At each end of a robot's vertical stroke, a ball nut with end faces 40 mm across must land on something soft before it meets metal. The 25 mm screw runs through the middle, and each end plate has a round recess about it, 39.5 mm wide and 2 mm deep; at the end of the working stroke the nut is still 7 mm from the plate's face and must touch nothing. An overrun is slow, but the motor can push with 2000 N, and greasy dust is about; 400 pieces are needed a year.

A ring 6 mm thick sits 2 mm deep in its recess and stands 4 mm proud. That leaves 3 mm free beyond the working stroke, so the nut never brushes it in normal use.

The outside is 39 mm: it drops into the recess, which keeps it centred, and lies wholly under the nut's 40 mm face. The bore is 27 mm, 1 mm clear of the screw all round. The ring's area is π/4 × (39² − 27²), or 622 mm², so the motor's full push presses it at about 3.2 MPa.

Nitrile rubber stands the screw's grease. The shape is flat, so it is laser-cut from 6 mm sheet; a mould would gain nothing at 400 a year. Both ends take the same ring, glued to the floor of its recess: the upper recess opens downward, and a loose ring would drop out of it onto the nut. It cushions a slow overrun and is not meant for a full-speed crash.

CAD program (CadQuery, mm):

```python
"""Lift buffer."""

import cadquery as cq

BUFFER = (27, 39, 6)

d = BUFFER[1]
inside = BUFFER[0]
thickness = BUFFER[2]

result = cq.Workplane("XY").circle(d / 2).circle(inside / 2).extrude(thickness)
```
